Design the support that ties a touch display and its computer, 0.4 kg together, to the column of a home robot, so that a finger's push doesn't bend the outer cover. Measured from the centre of the display frame's rear face, which leans back 23°, the frame has M3 screws at ±72 mm across and ±55 mm up, and the display is taped to this part through the frame. Behind, the computer board needs M3 points at ±55 and ±40 mm, 8 mm behind the frame's rear face; two steel rails, 156 mm over their outer faces, have M4 nuts 102 mm back and 10 mm down, and 74 mm back and 55 mm up. The cover may end 2 mm high or low, and 200 brackets are needed a year.

One folded sheet can do all this: a flat plate behind the display and two cheeks that reach back outside the rails. I use 1.5 mm aluminium, laser-cut and bent twice, which needs no tooling at 200 a year and keeps the weight down high in the robot.

The plate is 132 mm tall and gives the tape a flat, stiff face. Pressed-in M3 nuts take the frame's screws, and 8 mm standoffs, a length that includes the sheet, carry the computer 6.5 mm behind the plate. The standoffs' holes are cut with the blank. The nuts' holes end only 2.4 mm from the bends, which would pull them out of round, so they are drilled after bending, in a jig that pins into the standoffs' holes and keeps the two patterns true to each other.

The cheeks taper toward the rails and have a window each. Their four screw holes are slots 8.5 mm long, upright once the face leans 23°. The bracket can therefore follow the cover 2 mm up or down before the M4 screws are tightened.

The part in CadQuery (millimetres):

```python
"""Display bracket. Origin 9 in front of the centre of the display frame's rear face; +y runs up along the leaning face, +z out of it, and the cheeks reach back to the rails."""

import math

import cadquery as cq


def corners(x, y, about=(0, 0)):
    return [(about[0] + i * x, about[1] + j * y) for i in (1, -1) for j in (1, -1)]


CLEAR = {2.2: 2.5, 2.9: 3.2, 3: 3.4, 3.5: 4, 4: 4.5, 5: 5.5}  # clearance holes
CLINCH = {3: 4.2, 4: 5.4, 5: 6.4}  # holes of clinch nuts and standoffs: no sheet thinner than its screw is tapped
SHEET = 1.5
WALL = 3  # formed shells
LEAN = 23
FACE = cq.Plane(
    origin=(0, -98, 547),
    xDir=(1, 0, 0),
    normal=(0, -math.cos(math.radians(LEAN)), math.sin(math.radians(LEAN))),
)
FRAME_T = 6
FRAME_BACK = -WALL - FRAME_T
FRAME_SCREWS = corners(72, 55)
COMPUTER_HOLES = corners(55, 40)
SHELL_PLAY = 2
RAIL_X = 78
CHEEK_SCREWS, CHEEK_SLOT = (495, 565), CLEAR[4] + 2 * SHELL_PLAY


def block(width, top, radius):
    """Block from z = -140 up to top, its long upper edges rounded."""
    return (
        cq.Workplane("XY", origin=(0, 0, -140))
        .box(width, 132, top + 140, centered=(True, True, False))
        .edges("|Y and >Z")
        .fillet(radius)
    )


side, plate = RAIL_X + SHEET / 2, FRAME_BACK - SHEET / 2
screws = [FACE.toLocalCoords(cq.Vector(0, 0, z)) for z in CHEEK_SCREWS]

# sheet bent square with an inside radius of one thickness
channel = block(2 * side + SHEET, FRAME_BACK, 2 * SHEET).cut(
    block(2 * side - SHEET, FRAME_BACK - SHEET, SHEET)
)

# outline and openings of the cheeks
outline = (
    cq.Workplane("YZ")
    .polyline([(-70, 0), (-70, -12), (-17, -125), (70, -88), (70, 0)])
    .close()
    .extrude(2 * side, both=True)
    .edges("|X and <Z")
    .fillet(8)
)
cheek_window = (
    cq.Workplane("YZ")
    .center(8, -57)
    .rect(70, 44)
    .extrude(2 * side, both=True)
    .edges("|X")
    .fillet(10)
)
cheek_slots = (
    cq.Workplane("YZ")
    .pushPoints([(p.y, p.z) for p in screws])
    .slot2D(CHEEK_SLOT, CLEAR[4], LEAN)
    .extrude(2 * side, both=True)
)

# holes and windows of the plate
plate_holes = (
    cq.Workplane("XY", origin=(0, 0, plate))
    .pushPoints(FRAME_SCREWS + COMPUTER_HOLES)
    .circle(CLINCH[3] / 2)
    .extrude(SHEET, both=True)
)
plate_windows = (
    cq.Workplane("XY", origin=(0, 0, plate))
    .rarray(42, 46, 2, 2)
    .rect(30, 34)
    .extrude(SHEET, both=True)
    .edges("|Z")
    .fillet(5)
)

result = (
    channel.intersect(outline)
    .cut(cheek_window)
    .cut(cheek_slots)
    .cut(plate_holes)
    .cut(plate_windows)
)
```
